In a pair of pruning shears, this part carries the replaceable blade and passes the finger grip's force to it. Positions are from the pivot centre, x towards the jaws.

- Pivot bolt: 9.96 mm journal with two flats 8.1 mm across, reaching 3.5 mm into this part. It must not turn here. Flats and seat together scatter by up to 0.18 mm.
- Two hardened dowels, 5 m6 × 7, at (9.5, 2) and (-9.5, -2), fixed here. They drive a 2.8 mm blade lying flat against this part and must not reach through it. Each carries 1,545 N.
- An M4 screw, 12 mm out at 236°, clamps a plate on the other face.
- Polyamide grip, 19 mm thick and 15 to 18 mm deep, centred on (-47, -39), (-86, -51) and (-112, -58), joined for good. Its stop lug, 20 to 26 mm out at 199°, takes 1,300 N.
- Hand load: 250 N, 120 mm out.
- Wet outdoor use; 100,000 a year.

The part needs accurate holes, a thread and a strong arm, so I use 42CrMo4 strip bought tough. It is blanked, the bolt seat broached, and the other holes drilled, reamed or tapped from that seat. No quench follows to move them. Black zinc protects it.

At 4.76 mm thick, it leaves 2.24 mm of each 7 mm dowel to drive the blade, 0.56 mm short of the blade's far face. The dowel seats are 4.98 mm, a press fit.

The bolt seat is a 10 mm round with flats 8.3 mm across: the round bears the cutting load, and the 0.2 mm at the flats takes up their scatter.

A tang about 7 mm wide runs 99 mm out inside the grip, which is moulded over it. Near 74 mm out, 250 N × 46 mm on 37 mm³ gives about 310 MPa even if the steel works alone. A 4 mm hole lets the plastic run through, and a shoulder stands behind the stop lug.

The part in FreeCAD (millimetres):

```python
"""Blade holder."""

import math
import FreeCAD as App
import Part
from FreeCAD import Vector


def polar(r, angle, at=(0, 0)):
    return at[0] + r * math.cos(math.radians(angle)), at[1] + r * math.sin(math.radians(angle))


HOLDER_T = 4.76
HUB_R = 14.5
BORE_D = 10
PINS_AT = [(9.5, 2), (-9.5, -2)]
PIN_D = 5
PIN_SEAT_D = PIN_D - 0.02
HOLDER_TANG = [(-14, 0, 0), (-14, -10, 2.5), (-23, -12, 2.5), (-20.5, -18, 8), (-22, -31, 8), (-40, -31.5, 20), (-60, -39.5, 60), (-86, -47.5, 2.5),
               (-84.5, -54, 2.5), (-58, -46, 60), (-36, -39.5, 25), (-21, -40.5, 6), (-1.5, -16.5, 8), (6, -12.5, 0)]
HOLDER_KEY_AT = (-14.5, -17.5)
KEY_D = 4
NECK_AF = 8.3
SCREW_R = 12
SCREW_ANGLE = 236
SCREW_D = 4
SCREW_AT = polar(SCREW_R, SCREW_ANGLE)


def rounded(corners):
    """A face from corners (x, y, radius)."""
    points = [Vector(x, y, 0) for x, y, _ in corners]
    edges = []
    starts, ends = [], []
    for i, (x, y, radius) in enumerate(corners):
        corner = points[i]
        start = end = corner
        if radius:
            back = (points[i - 1] - corner).normalize()
            ahead = (points[(i + 1) % len(points)] - corner).normalize()
            half = back.getAngle(ahead) / 2
            setback = radius / math.tan(half)
            start = corner + back * setback
            end = corner + ahead * setback
            middle = corner + (back + ahead).normalize() * (radius / math.sin(half) - radius)
        if ends:
            edges.append(Part.LineSegment(ends[-1], start).toShape())
        if radius:
            edges.append(Part.Arc(start, middle, end).toShape())
        starts.append(start)
        ends.append(end)
    edges.append(Part.LineSegment(ends[-1], starts[0]).toShape())
    return Part.Face(Part.Wire(edges))


def neck_hole():
    """Round where the cut bears on it, with a flat at each side."""
    flats = Part.makeBox(NECK_AF, 2 * BORE_D, HOLDER_T, Vector(-NECK_AF / 2, -BORE_D, 0))
    return Part.makeCylinder(BORE_D / 2, HOLDER_T).common(flats)


def make_blade_holder():
    tang = rounded(HOLDER_TANG).extrude(Vector(0, 0, HOLDER_T))
    holder = Part.makeCylinder(HUB_R, HOLDER_T).fuse(tang).removeSplitter().cut(neck_hole())
    for places, d in (([SCREW_AT], SCREW_D), ([HOLDER_KEY_AT], KEY_D), (PINS_AT, PIN_SEAT_D)):
        for x, y in places:
            holder = holder.cut(Part.makeCylinder(d / 2, HOLDER_T, Vector(x, y, 0)))
    return holder


result = make_blade_holder()
Part.show(result)
```
